- Turns a pallet fork's rise into a pull on the bars that swing its load rollers down.
- Datum: pivot axis. It carries a pressed-in sleeve, 30 outside and 60 long.
- Frame links: pinned 122 from the pivot.
- Pull bars: pinned 34 from the pivot, 122° round from the link arm.
- Both pins run in bushes 18 outside and 20 long.
- Swing: 61° at each lift.
- Pull: 20 kN with the forks low, 16 kN halfway up, 10 kN with them raised. Halfway, the bar's line passes 28 from the pivot.
- Links and bars straddle the crank, 21 apart. It also passes a 28 wide slot.
- The pivot comes down to 43 above the floor; keep 15 clear.
- Dusty warehouse floor; 600 a year.

All forces lie in one plane, so one flat plate does the work and no weld or sleeve has to carry torque. It is laser-cut from 20 mm S355, which leaves 1 in the 21 gap and matches the bushes' length. The three holes are then reamed to size.

The outline is drawn tight round three bosses. The pivot boss has a radius of 21 and so stays 22 above the floor. The moment there is highest about halfway up: 16 x 28 = 0.45 kN m. The outline runs straight from eye to eye above the pivot, so the narrowest section through the 30 hole has a wall of 6 below and one of 24.6 above. Its modulus at the thin wall is 5,660 mm³: 80 MPa.

The eyes have a radius of 15. Round the 18 bore this leaves two walls of 6 x 20, and 20 kN over 240 mm² gives 83 MPa. Both values are modest for S355, which a load that repeats at every lift calls for.

CAD program (CadQuery, mm):

```python
"""Bell crank."""

import math
import cadquery as cq

CRANK_L = 122
HORN_L = 34
HORN_ANGLE = 58
LEVER_T = 20
BOSS_R = 21
EYE_R = 15
HUB_D = 30
PIN_BUSH = 18


def sin(a):
    return math.sin(math.radians(a))


def cos(a):
    return math.cos(math.radians(a))


def polar(r, a):
    return (r * cos(a), r * sin(a))


def rim(eye, a):
    x, y = polar(eye[2], a)
    return (eye[0] + x, eye[1] + y)


def lever(*eyes):
    """An outline drawn tight round circles (x, y, radius), listed anticlockwise."""
    ways = [
        math.degrees(
            math.atan2(b[1] - a[1], b[0] - a[0])
            - math.acos((a[2] - b[2]) / math.dist(a[:2], b[:2]))
        )
        for a, b in zip(eyes, eyes[1:] + eyes[:1])
    ]
    outline = cq.Workplane("YZ").moveTo(*rim(eyes[-1], ways[-1]))
    for k, eye in enumerate(eyes):
        start, sweep = ways[k - 1], (ways[k] - ways[k - 1]) % 360
        outline = outline.lineTo(*rim(eye, start)).threePointArc(
            rim(eye, start + sweep / 2), rim(eye, start + sweep)
        )
    return outline.close()


horn = polar(HORN_L, HORN_ANGLE)
crank = (
    lever((0, 0, BOSS_R), (*horn, EYE_R), (-CRANK_L, 0, EYE_R))
    .pushPoints([(0, 0)])
    .circle(HUB_D / 2)
    .pushPoints([horn, (-CRANK_L, 0)])
    .circle(PIN_BUSH / 2)
    .extrude(LEVER_T / 2, both=True)
)

result = crank
```
